On each side of a load-carrying robot a driven wheel and a caster share their load through a rocking arm. Design the arm.

y runs rearward from the wheel's axis, z up from the floor.
- Pivot: a pressed-in pin, 30.04 diameter, at y 170, z 96. Bearing seats stand 18 from the arm's mid-plane on both sides.
- Drive plate: upper face at z 149, y -42 to 42, with a slot 30.4 x 20.4 in its middle. Welded on.
- Caster plate: 96 square, z 100 to 110, centred at y 300, with a tongue 24 long and 36 wide toward the pivot. Welded on.
- Stops: wheel up 2 degrees at a yoke, underside z 126.8, y 90.5 to 105.5, 26 wide inside; wheel down 2.5 degrees on a pad, top z 42, y 39 to 69.
- A rib under the pivot reaches z 57; a tray above lies at z 188, and from y 212 rearward a shelf at z 135.
- Wheel: 2.1 kN up and 340 N along the floor, 70 outboard of the arm. Caster: 3.2 kN up.
- 600 a year.

The arm has to climb over the drive, drop to the pivot and run on to the caster. That shape comes straight out of plate: 20 mm S355, laser-cut, with the pin's seat bored afterwards. Zinc plating comes last, once both plates are welded on, and leaves the seat bare.

The weakest place is the 26 mm neck beside the drive. The wheel's 2.1 kN bends it in the arm's plane, and its 70 mm offset bends it sideways; together with the traction that makes about 160 MPa against a yield of 355. In 12 mm plate the same neck would be at yield.

The stops need no added pieces. A heel, 16 wide, reaches down to z 47.2 and lands on the pad at 2.5 degrees. The back, at z 124, meets the yoke at 2.

A tab, 30 long and 6 high, drops into the drive plate's slot, and jaws at the other end take the caster plate's tongue, so both plates are set for welding. Round the pivot the arm is 58 deep, which leaves 9 mm above the rib.

The model, in build123d:

```python
"""Rocker arm. Flat: x is the robot's y, y its height."""

import math
from build123d import *

CLEARANCE, FLOOR_T = 30, 8
FLOOR = CLEARANCE + FLOOR_T
WHEEL_R = 100
PIVOT_Y = 170
PIVOT_Z = 96
CASTER_Y = 300
WHEEL_DOWN = 2.5
ARM_T = 20
PIN_SEAT_D = 30
REDUCER_PLATE = (80, 84, 8)
ARM_TAB = (30, 6)
CASTER_H = 100
CASTER_PLATE = (96, 96, 10)
TONGUE, JAW_Z = (36, 24), 82  # the caster plate's tongue, wide and long, is welded into a slot of its arm
ARM_TOP = 124
ARM_BOSS_Z = 66
HEEL_Y = 46
HEEL_W = 16
HEEL_R = 3
ROCKER_STOP_Y = 98
BUFFER = (30, 30, 4)  # under each rocker's heel
SERVO_750 = dict(size=80, length=152, pilot=70, pcd=90, bolt=6, shaft=19, out=35, speed=15)  # its encoder has a second socket this far to the side, for a speed monitor
WHEEL_REDUCER = dict(servo=SERVO_750, size=82, adapter=28, stage=(110, 26), ratio=15, flange=(80, 6))
CUT = Mode.SUBTRACT


def rounded(points, radius):
    """A face through points with its corners rounded; a third number is that corner's own radius."""
    face = Face(Wire.make_polygon([p[:2] for p in points]))
    for p in points:
        if r := p[2] if len(p) > 2 else radius:
            face = face.fillet_2d(r, [face.vertices().sort_by_distance((*p[:2], 0))[0]])
    return face if face.normal_at().Z > 0 else -face


def holes(points, d):
    return [Face(Wire.make_circle(d / 2, Plane((*p, 0)))) for p in points]


def heel_z(reach, swing, stop):
    """The height of a heel that ends reach from the pivot and comes down to the height stop at that swing."""
    a = math.radians(swing)
    return PIVOT_Z - HEEL_R + (stop + HEEL_R - PIVOT_Z + (reach - HEEL_R) * math.sin(a)) / math.cos(a)


def arm_end(caster):
    """The jaws that take a caster plate's tongue, and the back that runs on over the plate."""
    edge, top = caster - CASTER_PLATE[1] / 2, CASTER_H + CASTER_PLATE[2]
    root = edge - TONGUE[1] - 1
    return [(edge - 1, JAW_Z, 4), (edge - 1, CASTER_H - 0.2, 0), (root, CASTER_H - 0.2, 1), (root, top, 1), (caster + 20, top, 0), (caster + 20, ARM_TOP, 8)]


plate, heel = WHEEL_R + WHEEL_REDUCER["size"] / 2 + REDUCER_PLATE[2], heel_z(PIVOT_Y - HEEL_Y, WHEEL_DOWN, FLOOR + BUFFER[2])
tab = [(s * ARM_TAB[0] / 2, z, 0) for s, z in ((-1, plate), (-1, plate - ARM_TAB[1]), (1, plate - ARM_TAB[1]), (1, plate))]  # sets the reducer plate for welding
outline = [(-34, plate, 0), *tab, (HEEL_Y, plate, 3), (HEEL_Y, heel, HEEL_R), (HEEL_Y + HEEL_W, heel, HEEL_R), (HEEL_Y + HEEL_W + 6, JAW_Z), (PIVOT_Y - 40, JAW_Z), (PIVOT_Y - 16, ARM_BOSS_Z), (PIVOT_Y + 16, ARM_BOSS_Z),
           (PIVOT_Y + 40, JAW_Z), *arm_end(CASTER_Y), (ROCKER_STOP_Y - 15, ARM_TOP, 6), (HEEL_Y + 17, plate + 28, 14), (-34, plate + 16, 8)]
with BuildPart() as arm:
    with BuildSketch():
        add(rounded(outline, 15))
        add(holes([(PIVOT_Y, PIVOT_Z)], PIN_SEAT_D), mode=CUT)
    extrude(amount=ARM_T)

result = arm.part
```
